This is the wet working surface of a gel instrument: users drop two upright gel holders through it. We need 2,000 a year. Datum: middle plane x, front y, bench z; mm.

- Holders: blades 120 x 16, handles 138 x 20 that land level at z 175.5 (y 138) and z 170.5 (y 68). Only the blades' edge rails, 9 wide, are 16 thick; at the slot the plate between them is 8. Finger scoops thin each handle to 11 over the middle 74 of its foot. A key 2.6 wide stands 10 forward of each blade's middle. Each weighs about 2 N.
- Chamber under each slot: socket 127 x 20.4, from 12 to 17 below the landing. On its rim lies a 4 mm sponge gasket, 142 x 41 outside and 129.5 x 30.6 inside, to be squeezed by 25 to 40%.
- Housing: a seat 2.2 below the roof, 198 wide at y 153, about 172 at the front, reaching down the nose to z 111. Tapping screws of 2.9 come up at (±88, 70), (±89.5, 103), (±92, 148), and reach 7 above their seats at z 165, 167 and 170.

Up to 23 mL/min of gas must escape at each slot. Drips must not enter the housing.

Drips and guidance shape this piece. I mould it in ABS, 2.5 mm thick, so that slots, collars and screw bosses come in one shot.

A recess 7.5 mm deep falls forward with the roof, and each slot stands on a level kerb above its floor. The slots are 122 x 17, which gives the blade 1 mm at each edge and 0.5 on each face of its rails, with a 35° lead-in.

Below each slot a collar, 125 x 20 outside, reaches 16 mm down. It centres the chamber's socket and carries drips past the gasket. Outside it a rib 1.5 mm wide ends 9.5 below the landing. That leaves the gasket 2.5 of its 4 mm, a squeeze of 38%.

A notch 5 mm wide and 30 long crosses each slot. It passes the holder's key and reaches 5 mm beyond the handle's full thickness. The gas leaves there, and through the 3 mm of slot that stay open along each scooped face.

CAD program (build123d, mm):

```python
"""Deck."""

from functools import cache
from math import copysign, radians, tan
from build123d import *

RIM_Z = 38
REAR_RIM_Z = 80
TOP_Y, TOP_Z, TOP_SLOPE, CREST_Y = 240, 185.5, 3.5, 272
NOSE_LEAN = 5
NOSE_BOW = 700
REAR_Y = 428
REAR_LEAN = 12.5
TIERS = [  # half width, y of the widest place, nose y, drop, nose radius, tail inset, tail radius
    (116.5, 300, 1.5, 0, 46, 30, 30),
    (121, 270, 14.5, 5, 42, 6, 42),
    (127, 240, 24.5, 11.5, 34, 2, 48)]
DECK = [(32, 186, 8), (46, 169, 8), (100, 169, 16), (93.5, 80, 400), (84, -5, 0)]
TONGUE = [(120, 220, 0), (120, 150, 0), (88, 150, 0), (85.5, 129, 7), (55, 129, 6), (40, 111, 6)]
RECESS = [(25, 175, 17), (39, 157, 10), (85, 157, 17), (84, 17, 22), (0, 6, 500)]
RECESS_Z, RECESS_LEAN, RECESS_EDGE_R = 178, 22, 1.8
DECK_T, DECK_PROUD, RECESS_DEPTH, PLINTH = 2.5, 0.3, 7.5, (144, 36)
DECK_SCREWS = [(s * x, y, z) for x, y, z in ((88, 70, 165), (89.5, 103, 167), (92, 148, 170)) for s in (-1, 1)]
COLLAR_T, COLLAR_H, SEAL_RIB, SEAL_RIB_H = 1.5, 16, (136, 36.5), 9.5
CHANNELS = {"A": (138, 175.5), "B": (68, 170.5)}  # y of the slot, z of its plinth
SLOT, VENT_NOTCH = (122, 17), (5, 30)
FRONT = Plane.XZ
CUT = Mode.SUBTRACT


def slope(angle):
    return tan(radians(angle))


def top_z(y):
    return TOP_Z + (y - TOP_Y) * slope(TOP_SLOPE)


def rear_y(z):
    return REAR_Y - (z - REAR_RIM_Z) * slope(REAR_LEAN)


def both(points):
    """The right half of an outline with its mirror image."""
    return points + [(-p[0], *p[1:]) for p in reversed(points) if p[0]]


def outline(points, radius=0, grow=0):
    """A polygon with round corners, grown all round; a third number is that corner's own radius."""
    corners = [Vector(p[:2]) for p in points]
    ways = [(b - a).normalized() for a, b in zip(corners, corners[1:] + corners)]
    grow *= copysign(1, sum(a.cross(b).Z for a, b in zip(corners, corners[1:] + corners)))
    turns = list(zip(ways[-1:] + ways, ways))
    corners = [c + (a + b).cross(Vector(0, 0, grow)) / (1 + a.dot(b)) for c, (a, b) in zip(corners, turns)]
    with BuildSketch() as s:
        Polygon(*corners, align=None)
        for p, corner, (a, b) in zip(points, corners, turns):
            if r := (*p, radius)[2]:
                fillet(s.vertices().sort_by_distance(corner)[0], r + grow * copysign(1, a.cross(b).Z))
    return s.sketch


def rect(x0, x1, y0, y1, radius=0):
    return outline([(x0, y0), (x1, y0), (x1, y1), (x0, y1)], radius)


def pad(width, height, radius=0, at=(0, 0)):
    return rect(at[0] - width / 2, at[0] + width / 2, at[1] - height / 2, at[1] + height / 2, radius)


def prism(sketch, start, end, plane=Plane.XY, taper=0):
    with BuildPart() as p:
        with BuildSketch(plane.offset(start)):
            add(sketch)
        extrude(amount=end - start, taper=taper)
    return p.part


def dots(points, d):
    with BuildSketch() as s:
        with Locations(*points):
            Circle(d / 2)
    return s.sketch


def pegs(points, d, start, end, plane=Plane.XY, taper=0):
    """Round bosses or holes, d across at their start."""
    return prism(dots(points, d), start, end, plane, taper)


@cache
def crown(inset, level=0):
    """Nose, top and tail of a tier; the first tier's nose is bowed in plan."""
    _, _, nose, drop, nose_r, tail, tail_r = TIERS[level]
    brow, ledge, low = top_z(nose + 12) - drop, TOP_Z - 3 - drop, -20
    nose_y = lambda z: nose + (z - RIM_Z) * slope(NOSE_LEAN)
    side = outline([(nose_y(low), low), (rear_y(low) - tail, low), (rear_y(ledge) - tail, ledge, tail_r),
                    (CREST_Y, top_z(CREST_Y) - drop, 500), (nose_y(brow), brow, nose_r)], grow=-inset)
    if level:
        return prism(side, -140, 140, Plane.YZ)
    bow = Axis((0, NOSE_BOW, 0), (0, 0, 1))
    with BuildPart() as p:
        with BuildSketch(Plane.YZ):
            add(side)
        revolve(axis=bow, revolution_arc=70)
    return p.part.rotate(bow, -35)


def deck_zone(grow):
    with BuildPart() as p:
        add(prism(outline(both(DECK), grow=grow), 90, 210))
        add(prism(outline(both(TONGUE), grow=grow), 20, -220, FRONT), mode=Mode.INTERSECT)
    return p.part


def basin(grow):
    """The sloping walls of the deck's drip recess."""
    with BuildPart() as p:
        for z in (143, 186):
            with BuildSketch(Plane.XY.offset(z)):
                add(outline(both(RECESS), grow=grow + (z - RECESS_Z) * slope(RECESS_LEAN)))
        loft(ruled=True)
    return p.part


def plinth(depth):
    """The level seat of a cassette's handle."""
    with BuildPart() as p:
        add(prism(pad(PLINTH[0] - 2 * depth, PLINTH[1] - 2 * depth, 8 - 2 * depth), -depth, -11, taper=-20))
        fillet(p.edges().group_by(Axis.Z)[-1], 3 - depth)
    return p.part


@cache
def under_deck(depth):
    """All that lies under the deck's face, or under a face this far below it."""
    with BuildPart() as p:
        add(crown(depth - DECK_PROUD))
        add(basin(depth) - Pos(Z=-RECESS_DEPTH) * crown(depth - DECK_PROUD), mode=CUT)
        if not depth:
            fillet(p.edges(Select.NEW), RECESS_EDGE_R)
        add([Pos(0, y, z) * plinth(depth) for y, z in CHANNELS.values()])
    return p.part


def collar():
    """Pilots a chamber's mouth under its slot, and leads drips past the gasket"""
    with BuildPart() as p:
        add(prism(pad(SLOT[0] + 2 * COLLAR_T, SLOT[1] + 2 * COLLAR_T, 1 + COLLAR_T), -COLLAR_H, -1, taper=-0.5))
        chamfer(p.edges().group_by(Axis.Z)[0], 0.7)
    return p.part


seal_rib = pad(*SEAL_RIB, 2) - pad(SEAL_RIB[0] - 2 * COLLAR_T, SEAL_RIB[1] - 2 * COLLAR_T, 0.5)
with BuildPart() as p:
    add(under_deck(0) & deck_zone(0))
    add(under_deck(DECK_T), mode=CUT)
    for y, z in CHANNELS.values():  # a level rib presses into the gasket
        add([Pos(0, y, z) * collar(), Pos(0, y, z) * prism(seal_rib, -SEAL_RIB_H, 0, taper=-0.5) & under_deck(DECK_T - 0.3)])
        with Locations((0, y, z)):  # slot with a lead-in; gas leaves by the notches
            add(prism(pad(*SLOT, 1), -COLLAR_H, 1, taper=-0.5) + prism(pad(*VENT_NOTCH, 0.5), -COLLAR_H, 1, taper=-0.5)
                + prism(pad(*SLOT, 1), -1, 1, taper=-35), mode=CUT)
    add([pegs([(x, y)], 5.8, z, top_z(y) - 1.5, taper=-0.5) for x, y, z in DECK_SCREWS])
    add([pegs([(x, y)], 2.3, z, z + 7.6) for x, y, z in DECK_SCREWS], mode=CUT)

result = p.part
```
